- Earths the screens of 24 cables at the rear of a patch panel and holds the cables against a pull.
- Datum: panel's front face, bottom edge, centre; y back, z up (mm).
- Below: a floor at z 1.5, ending at y 62, with M3 studs at x ±16.8 and ±50.4, y 22, and ±50.4, y 42, from each bank's centre (0, ±141.4). Standoffs 10 high, 5.5 across flats, screw down on these.
- Boards: underside z 12.7, rear edge y 65; M3 screws at x -36.1 and +31.1 from each bank's centre, y 61.
- Cables of 6 to 8.5 in pairs, 16.8 apart. M3 clamp screws between them at x -52.9, -19.3, 14.3 and 47.9 from each bank's centre, y 72.
- Side walls: inner faces x ±218, to y 76.5.
- An M4 earth stud at the right rear corner.
- Each cable may be pulled back with 50 N.
- Indoors; 20,000 a year.

The screens need bare metal that doesn't rust, so this is 1.2 mm DC01 steel, punched, folded and zinc-plated, with no paint.

A foot lies on the floor and is clamped by the standoffs. At y 53.6 a riser lifts the sheet to a shelf with its top at 12.7, level with the boards' underside, so the same shelf takes their rear screws and the cable clamps. A sheet of 1.2 mm is too thin for an M3 thread, so each threaded hole has a collar drawn 1.2 mm below it: 2.4 mm of thread.

The shelf is 433.6 mm wide between the walls and widens to 439 behind them. Its rear falls 30° and ends in 24 T fingers, one per cable, with heads 8.4 mm wide that keep a cable tie on. At 50 N the neck, 4 x 1.2 mm, bends under 25 N on 4 mm: 104 MPa, plus 9 of direct pull. The lobe at the right corner carries the M4 stud.

The part in CadQuery (millimetres):

```python
"""Earth tray."""

import math

import cadquery as cq

BANK_PITCH, PORT_PITCH = 141.4, 16.8
BANKS = [-BANK_PITCH, 0, BANK_PITCH]
BANK_PORTS = [(k - 3.5) * PORT_PITCH for k in range(8)]
PORTS = [bank + x for bank in BANKS for x in BANK_PORTS]
CABLE_SHIFT, CABLE_PAIR = -2.5, 14  # cables run 2.5 to the -x side of their ports, two to a clamp; a pair's tie fingers stand 14 apart
CLAMPS = [(a + b) / 2 + CABLE_SHIFT for a, b in zip(PORTS[::2], PORTS[1::2])]
BEND_R = 1
M3, M3_CLEAR, M4 = 3, 3.4, 4
CHASSIS_T = 1.5
WALL_X = 219.5
TRAY_T = 1.2
TRAY_X = 216.8
STANDOFF_H = 10
SHELF_Z = CHASSIS_T + TRAY_T + STANDOFF_H
FOOT_Y, RISER_Y = 17, 53.6  # the standoffs clamp this foot to the floor
SHELF_WIDE, SHELF_KNEE, SHELF_FALL = 78, 83.5, 30
SHELF_EDGE, NECK_END, FINGER_END = 8.5, 12.5, 15.5
NECK_W, FINGER_W, FINGER_R, LOBE_X = 4, 8.4, 0.8, 207
EARTH_AT, CLAMP_Y = (213, 9.3), 72
COLLAR_H = 1.2  # with the sheet, as much thread as a nut has
APRON = cq.Plane(cq.Location((0, SHELF_KNEE, SHELF_Z - TRAY_T / 2), (-SHELF_FALL, 0, 0)))
FINGER = [(-NECK_W / 2, SHELF_EDGE), (-NECK_W / 2, NECK_END), (-FINGER_W / 2, NECK_END), (-FINGER_W / 2, FINGER_END)]
FINGER += [(-x, s) for x, s in FINGER[::-1]]
TIE_EDGE = [(-WALL_X, SHELF_EDGE), *[(clamp + side * CABLE_PAIR / 2 + x, s) for clamp in CLAMPS for side in (-1, 1) for x, s in FINGER],
            (LOBE_X, SHELF_EDGE), (LOBE_X, FINGER_END), (WALL_X, FINGER_END)]
FRONT_POSTS = [(k * PORT_PITCH, 22) for k in (-3, -1, 1, 3)]  # these standoffs also hold up the boards when wires are punched down into them
POSTS = FRONT_POSTS + [(k * PORT_PITCH, 42) for k in (-3, 3)]
EDGE_SCREWS = [(k * PORT_PITCH + CABLE_SHIFT, 61) for k in (-2, 2)]  # between two cables
STUDS = [(bank + x, y) for bank in BANKS for x, y in POSTS]
COLLARS = [(bank + x, y) for bank in BANKS for x, y in EDGE_SCREWS] + [(x, CLAMP_Y) for x in CLAMPS]

apron_from = 2

# Foot, riser and shelf, which widens behind the side walls
half_t = TRAY_T / 2
miter = half_t * math.tan(math.radians(SHELF_FALL / 2))
upper = [(FOOT_Y, CHASSIS_T + TRAY_T), (RISER_Y - half_t, CHASSIS_T + TRAY_T), (RISER_Y - half_t, SHELF_Z),
         (SHELF_KNEE + miter, SHELF_Z), APRON.toWorldCoords((0, apron_from, half_t)).toTuple()[1:]]
lower = [(FOOT_Y, CHASSIS_T), (RISER_Y + half_t, CHASSIS_T), (RISER_Y + half_t, SHELF_Z - TRAY_T),
         (SHELF_KNEE - miter, SHELF_Z - TRAY_T), APRON.toWorldCoords((0, apron_from, -half_t)).toTuple()[1:]]
tray = cq.Workplane("YZ").polyline(upper + lower[::-1]).close().extrude(WALL_X, both=True)
for corners, radius in [
    ((upper[1], lower[2], lower[3]), BEND_R),
    ((lower[1], upper[2], upper[3]), BEND_R + TRAY_T),
]:
    for y, z in corners:
        tray = tray.edges(cq.selectors.NearestToPointSelector((0, y, z))).fillet(radius)
tray = tray.cut(
    cq.Workplane("XY")
    .pushPoints([(-WALL_X, 0), (WALL_X, 0)])
    .box(2 * (WALL_X - TRAY_X), 2 * SHELF_WIDE, 2 * SHELF_Z + 1)
)

# Sloping apron with the tie fingers and the earth stud's lobe
apron = (
    cq.Sketch()
    .polygon([(-WALL_X, apron_from), *TIE_EDGE, (WALL_X, apron_from), (-WALL_X, apron_from)])
    .vertices("not <Y")
    .fillet(FINGER_R)
    .reset()
    .push([EARTH_AT])
    .circle(M4 / 2, mode="s")
    .reset()
)
tray = tray.union(cq.Workplane(APRON).placeSketch(apron).extrude(TRAY_T / 2, both=True))

# Tapped collars under the shelf, and stud holes in the foot
shelf_top = cq.Workplane("XY", origin=(0, 0, SHELF_Z)).pushPoints(COLLARS)
tray = tray.union(shelf_top.circle((M3 + TRAY_T) / 2).extrude(-(TRAY_T + COLLAR_H)))
tray = tray.cut(shelf_top.circle(M3 / 2).extrude(-(TRAY_T + COLLAR_H)))
tray = tray.cut(
    cq.Workplane("XY", origin=(0, 0, CHASSIS_T)).pushPoints(STUDS).circle(M3_CLEAR / 2).extrude(TRAY_T)
)

result = tray
```
